- Closes the rod end of a hydraulic cylinder that balances a robot's arm, and feeds oil to two accumulators.
- Datum: the head's face toward the barrel, z along the rod.
- Barrel: 90 mm outside; thread M85 × 2 up to z = 23, then an 80 mm spigot to z = 40 with an O-ring.
- Rod: 35 mm. Its thinner neck comes as near as z = 92 and must stay out of the wiper.
- Accumulators: two, 110 mm across, M18 × 1.5 studs 14 long, parallel to the rod. An eye of 56 mm radius on the rod's axis comes alongside.
- Further ports: gauge M18 × 1.5, filling coupling and bursting disc M14 × 1.5, all on bonded seals.
- Pressure: 150 bar in use, 200 at most.
- Foundry dust.
- 1,500 a year.

A round gland with a lobe for five connections is awkward to cut from bar, so it is sand cast in ductile iron, turned from both sides and drilled.

The lobe's centre is 116 mm from the rod. An accumulator's side then stands 61 mm off, which clears the eye by 5 mm and the barrel by 16. One accumulator hangs from each face. A 10 mm hole joins them, and an 11 mm way leads to the chamber round the rod. The other ports are spot-faced into the lobe's flat sides.

From the oil outward the rod passes a guide band, a U-cup and a wiper, so no metal slides on metal. The head is 86 mm long and the wiper's lip ends at z = 88, short of the neck.

Round the 80 mm spigot the wall is at least 14 mm, which is thick for its radius: 20 MPa × (54² + 40²) / (54² − 40²) = 69 MPa at the bore at the highest pressure, where ductile iron yields at about 250. A 20° mouth leads the barrel's O-ring in.

The model, in FreeCAD:

```python
"""Balancer head. z runs along the rod from the pivot at the barrel's far end: the face toward the barrel, the brief's z = 0, lies at 326."""

import FreeCAD as App
import Part
from FreeCAD import Vector
from math import asin, cos, degrees, radians, sin, sqrt, tan

STOCK = 3  # on machined faces of castings
PITCH = {14: 1.5, 18: 1.5}  # M14 and M18 are fine threads
ROD = 35
BARREL_THREAD = 85
BARREL_TO = 366
HEAD_FROM = 326
HEAD_TO = 412
HEAD_D = 108
HEAD_LOBE = 116


def polar(radius, angle):
    return Vector(radius * cos(radians(angle)), radius * sin(radians(angle)), 0)


def drilled(place, way, d, depth):
    """A hole's cutter; way points out of the metal."""
    return Part.makeCylinder(d / 2, depth, place, -way)


def tapped(place, way, size, depth):
    """The thread at its full diameter, and the drill that goes first."""
    return [drilled(place, way, size, depth),
            drilled(place, way, size - PITCH[size], depth + 3 * PITCH[size])]


CONE_SLOPE = tan(radians(20))
BAND, BAND_WIDTH, LAND, GLAND_D = 2.5, 9.7, ROD + 0.4, ROD + 8  # grooves to ISO 10766 and ISO 5597
ROD_BAND_AT = HEAD_TO - 29.5
ROD_SEAL_AT = HEAD_TO - 17
WIPER_AT = HEAD_TO - 7
ROD_SEAL_GROOVE = 6.3
WIPER_GROOVE = 4
CHAMFER = 1
LAND_CHAMFER = (ROD_BAND_AT - BARREL_TO - 14) / 3

# (radius, z) along the bore, with a lead-in at each end and shoulder. Grooves stay sharp.
BORE = [
    (BARREL_THREAD / 2 + CHAMFER, HEAD_FROM), (BARREL_THREAD / 2, HEAD_FROM + CHAMFER), (BARREL_THREAD / 2, HEAD_FROM + 22),
    ((BARREL_THREAD + 1) / 2, HEAD_FROM + 22), ((BARREL_THREAD + 1) / 2, HEAD_FROM + 28),
    (82.4 / 2, HEAD_FROM + 28), (40, HEAD_FROM + 28 + 1.2 / CONE_SLOPE), (40, BARREL_TO),  # for the barrel's O-ring, to ISO 3601-2
    (33 + CHAMFER, BARREL_TO), (33, BARREL_TO + CHAMFER), (33, BARREL_TO + 14),
    (LAND / 2 + LAND_CHAMFER, BARREL_TO + 14), (LAND / 2, BARREL_TO + 14 + LAND_CHAMFER), (LAND / 2, ROD_BAND_AT),
    (ROD / 2 + BAND, ROD_BAND_AT), (ROD / 2 + BAND, ROD_BAND_AT + BAND_WIDTH),
    (LAND / 2, ROD_BAND_AT + BAND_WIDTH), (LAND / 2, ROD_SEAL_AT),
    (GLAND_D / 2, ROD_SEAL_AT), (GLAND_D / 2, ROD_SEAL_AT + ROD_SEAL_GROOVE),
    (LAND / 2, ROD_SEAL_AT + ROD_SEAL_GROOVE), (LAND / 2, WIPER_AT),
    (GLAND_D / 2, WIPER_AT), (GLAND_D / 2, WIPER_AT + WIPER_GROOVE),
    (ROD / 2 + 2, WIPER_AT + WIPER_GROOVE), (ROD / 2 + 2, HEAD_TO - CHAMFER), (ROD / 2 + 2 + CHAMFER, HEAD_TO),
]

LOBE_D, SPOT_FACE, SPOT_DEPTH = 56, 34, 2
MIDDLE = (HEAD_FROM + HEAD_TO) / 2
ACCUMULATORS = [(Vector(-HEAD_LOBE, 0, HEAD_TO), Vector(0, 0, 1)), (Vector(-HEAD_LOBE, 0, HEAD_FROM), Vector(0, 0, -1))]
OIL_WAY = (Vector(SPOT_DEPTH - HEAD_LOBE - LOBE_D / 2, 0, BARREL_TO + 7), Vector(-1, 0, 0))
FILL_PORT = (Vector(-HEAD_LOBE, LOBE_D / 2 - SPOT_DEPTH, MIDDLE), Vector(0, 1, 0))
BURST_PORT = (Vector(-HEAD_LOBE, SPOT_DEPTH - LOBE_D / 2, MIDDLE), Vector(0, -1, 0))
OIL_PORTS = {"Oil gauge": (OIL_WAY, 18), "Filling coupling": (FILL_PORT, 14), "Bursting disc plug": (BURST_PORT, 14)}
PORT_STUD = 12


def casting_outline(inset, z):
    """The casting's outline at height z, drawn in by inset for the draft."""
    body, neck, blend, corner = HEAD_D / 2 + 1, 15, 14, 6
    blend_y = neck + blend
    blend_x = -sqrt((body + blend) ** 2 - blend_y ** 2)
    lean = degrees(asin(blend_y / (body + blend)))
    right, left, side = LOBE_D / 2 - HEAD_LOBE, -LOBE_D / 2 - HEAD_LOBE, LOBE_D / 2

    # centre x, centre y, radius, start angle, end angle
    arcs = [
        (0, 0, body - inset, lean - 180, 180 - lean),
        (blend_x, blend_y, blend + inset, -lean, -90),
        (right + corner, neck + corner, corner + inset, -90, -180),
        (right - corner, side - corner, corner - inset, 0, 90),
        (left + corner, side - corner, corner - inset, 90, 180),
        (left + corner, corner - side, corner - inset, 180, 270),
        (right - corner, corner - side, corner - inset, 270, 360),
        (right + corner, -neck - corner, corner + inset, 180, 90),
        (blend_x, -blend_y, blend + inset, 90, lean),
    ]
    points = [[Vector(x, y, z) + polar(r, a) for a in (a0, (a0 + a1) / 2, a1)] for x, y, r, a0, a1 in arcs]
    edges = []
    for arc, following in zip(points, points[1:] + points[:1]):
        edges.append(Part.Arc(*arc).toShape())
        if arc[2].distanceToPoint(following[0]) > 1e-6:
            edges.append(Part.LineSegment(arc[2], following[0]).toShape())
    return Part.Wire(edges)


def balancer_head_casting():
    half = (HEAD_TO - HEAD_FROM) / 2 + STOCK
    draft = half * tan(radians(1.5))
    return Part.makeLoft([casting_outline(draft, MIDDLE - half), casting_outline(0, MIDDLE), casting_outline(draft, MIDDLE + half)], True, True)


# end faces and bore
points = [Vector(r, 0, z) for r, z in [(200, HEAD_TO), (200, HEAD_FROM)] + BORE]
turned = Part.Face(Part.makePolygon(points + points[:1])).revolve(Vector(0, 0, 0), Vector(0, 0, 1), 360)
part = balancer_head_casting().common(turned)

# ports
cutters = []
for (place, way), size in OIL_PORTS.values():
    cutters.append(Part.makeCylinder(SPOT_FACE / 2, SPOT_DEPTH + 1, place, way))  # spot face
    cutters += tapped(place, way, size, PORT_STUD + 1)

cutters.append(drilled(*OIL_WAY, 11, HEAD_LOBE - SPOT_DEPTH))  # oil way
cutters.append(drilled(*ACCUMULATORS[0], 10, HEAD_TO - HEAD_FROM))  # oil way
cutters.append(drilled(*FILL_PORT, 6, LOBE_D - PORT_STUD))  # cross way
for place, way in ACCUMULATORS:
    cutters += tapped(place, way, 18, 18)  # accumulators M18x1.5

result = part.cut(cutters)
Part.show(result)
```
